This part is the fixed core of a drone's outer-rotor motor: it holds the wound stator outside and the shaft's bearings inside. Heights are from the top face of the motor mount.

- The mount has a 26 mm recess, 1.8 deep, and four M4 screws from below on a 38 mm circle, which reach 7 mm above the face.
- The stator has a 30 mm bore and is 22 high. It sits at height 8 and is glued on. Its windings begin 25 mm from the axis.
- Two bearings, 10 x 22 x 6 mm, are pushed in from below; they occupy -1.5 to 4.5 and 20.5 to 26.5. The shaft is 13 mm thick above them.
- Above this part, the rotor turns from height 31 upward.
- The propeller pulls up with 100 N; peak torque is 4.6 N m.
- The air gap is only 0.3 mm, so everything must run true.
- 1,200 a year.

A 0.3 mm air gap leaves no room for stacked errors, so the bearing bore and the stator's seat are turned in one chucking from 6061-T6 bar.

The bearing bore runs straight up from below, 21.98 mm for a light press, and ends at a lip at height 26.5. The propeller's pull presses the upper bearing against that lip. The lip's 19 mm hole clears the shaft.

The pilot is 1.5 mm high in a 1.8 mm recess, so the part seats on its flange alone. The 46 mm flange is 7 mm thick, which gives the M4 screws their full thread, and stays 2 mm inside the windings. A 33 mm step above it sets the stator's height.

The stator slides on a 29.95 mm seat about 20 mm long. Peak torque makes 307 N at that radius, or 0.16 MPa in the glue.

The part in CadQuery (millimetres):

```python
"""Stator carrier."""

import cadquery as cq

LEAD_IN = 0.5
FOOT_CIRCLE, PILOT_D, PILOT_H, FOOT_BORE = 38, 26, 1.5, 19
CARRIER_D, CARRIER_FLANGE_D, CARRIER_FLANGE_H, CARRIER_H = 30, 46, 7, 28
STATOR_Z = 8
BEARING_PRESS = 0.018
MOTOR_BEARING = (10, 13.8, 22, 6)  # 6900: bore, inner ring, outside, width
UPPER_BEARING_Z = 20.5

SHOULDER_SEAT_Z = UPPER_BEARING_Z + MOTOR_BEARING[3]
BEARING_SEAT = MOTOR_BEARING[2] - BEARING_PRESS
CARRIER_OUTSIDE = [(PILOT_D / 2 - 0.025 - LEAD_IN, -PILOT_H), (PILOT_D / 2 - 0.025, LEAD_IN - PILOT_H), (PILOT_D / 2 - 0.025, 0), (CARRIER_FLANGE_D / 2, 0),
                   (CARRIER_FLANGE_D / 2, CARRIER_FLANGE_H), (16.5, CARRIER_FLANGE_H), (16.5, STATOR_Z), (CARRIER_D / 2 - 0.025, STATOR_Z),
                   (CARRIER_D / 2 - 0.025, CARRIER_H - LEAD_IN), (CARRIER_D / 2 - 0.025 - LEAD_IN, CARRIER_H)]
CARRIER_INSIDE = [(FOOT_BORE / 2, CARRIER_H), (FOOT_BORE / 2, SHOULDER_SEAT_Z), (BEARING_SEAT / 2, SHOULDER_SEAT_Z),
                  (BEARING_SEAT / 2, 0.3 - PILOT_H), (BEARING_SEAT / 2 + 0.3, -PILOT_H)]

carrier = (
    cq.Workplane("XZ")
    .polyline([*CARRIER_OUTSIDE, *CARRIER_INSIDE])
    .close()
    .revolve(360, (0, 0, 0), (0, 1, 0))
)
foot_holes = (
    cq.Workplane("XY")
    .polarArray(FOOT_CIRCLE / 2, 45, 360, 4)
    .circle(4 / 2)
    .extrude(CARRIER_FLANGE_H)
)

result = carrier.cut(foot_holes)
```
